An oil-filled gear casing in a robot's elbow needs its rear closed round a turning pipe, 55 across, which ends 12 behind the casing face. Measured from the pipe's axis on that face, there are M5 threads on a 166 circle at 22, 67, 114, 157, 202, 240, 306 and 338° from the left, turning upward. The face is an irregular octagon 188 wide and 172 high, with a 150 bore and an O-ring of 2 mm cord lying in a step at its rim. The part must hold a 55 x 70 x 8 lip seal, an M10 oil filler plug 62 above the axis, and an M5 cable clip 62 to the left and 12 below. Oil stands behind it without pressure, up to 18 above the axis when the pipe is level, and 1,500 are made a year.

Every face of this part is flat, so I cut it from 6061 plate and mill it, which needs no casting tool. The thickness follows from the seal: a 70 seat 8 deep, plus a 2 mm shoulder behind it, makes 10. The shoulder is bored to 58 and clears the pipe by 1.5 all round. The seal goes in from the oil side and cannot be pushed out to the rear.

The inner face stays flat and squeezes the O-ring into the casing's step. Eight counterbores, 5 deep, sink the M5 heads flush and leave 5 of metal under them. The filler thread goes right through. The clip's thread must not, because oil stands behind it: it is 6.5 deep, and the tip of its drilled hole leaves 1.1 of metal. The outline follows the casing's octagon, drawn in by 0.5.

The model, in CadQuery:

```python
"""Back cover. The pipe's axis runs along x at y = 0, z = 200, and the casing face is x = 78.
The casing lies toward +x; seen from behind, left is +y and up is +z."""

import math
import cadquery as cq

J4_RISE = 200
LEAD_IN = 0.5  # chamfer at the mouth of each seat
PITCH = 0.8  # M5
TAP_DRILL = 4.2  # M5
CLEAR = 5.5  # M5

CASING_BACK = 78
BACK_COVER_T = 10
BACK = CASING_BACK - BACK_COVER_T

# Points on the back are (z, y) from the pipe's axis
BACK_COVER_SCREWS = [
    (166 / 2 * math.sin(math.radians(a)), 166 / 2 * math.cos(math.radians(a)))
    for a in (22, 67, 114, 157, 202, 240, 306, 338)
]
HEAD = [(-88, -34), (-48, -82), (62, -79), (100, -36), (100, 36), (40, 88), (-38, 90), (-88, 38)]
HEAD_R = 7
BACK_CLAMP_SCREW = (BACK, 62, J4_RISE - 12)
J4_FILLER = (62, 0)

# The outline is drawn in all round; the radii stay concentric.
blank = (
    cq.Workplane("YZ", origin=(BACK, 0, J4_RISE))
    .polyline(HEAD)
    .close()
    .offset2D(-0.5)
    .extrude(BACK_COVER_T)
    .edges("|X")
    .fillet(HEAD_R - 0.5)
)

# An H7 seat with a lead-in, and the bore behind it
pipe_seat = (
    cq.Workplane("XY", origin=(0, 0, J4_RISE))
    .polyline([
        (CASING_BACK, 0),
        (CASING_BACK, 70 / 2 + LEAD_IN),
        (CASING_BACK - LEAD_IN, 70 / 2),
        (CASING_BACK - 8, 70 / 2),
        (CASING_BACK - 8, 58 / 2),
        (CASING_BACK - 11, 58 / 2),
        (CASING_BACK - 11, 0),
    ])
    .close()
    .revolve(360, (0, 0), (1, 0))
)

# M5, 6.5 deep, with its drill point
drill_depth = 6.5 + 2 * PITCH
clamp_thread = (
    cq.Workplane("XY", origin=BACK_CLAMP_SCREW)
    .polyline([
        (0, 0),
        (0, 5 / 2),
        (6.5, 5 / 2),
        (6.5, TAP_DRILL / 2),
        (drill_depth, TAP_DRILL / 2),
        (drill_depth + TAP_DRILL / 2 * math.tan(math.radians(20)), 0),
    ])
    .close()
    .revolve(360, (0, 0), (1, 0))
)

result = (
    blank.cut(pipe_seat)
    .cut(clamp_thread)
    .copyWorkplane(cq.Workplane("ZY", origin=(BACK, 0, J4_RISE)))
    .pushPoints(BACK_COVER_SCREWS)
    .cboreHole(CLEAR, 9.5, 5)
    .copyWorkplane(cq.Workplane("ZY", origin=(BACK, 0, J4_RISE)))
    .pushPoints([J4_FILLER])
    .hole(10)
)
```
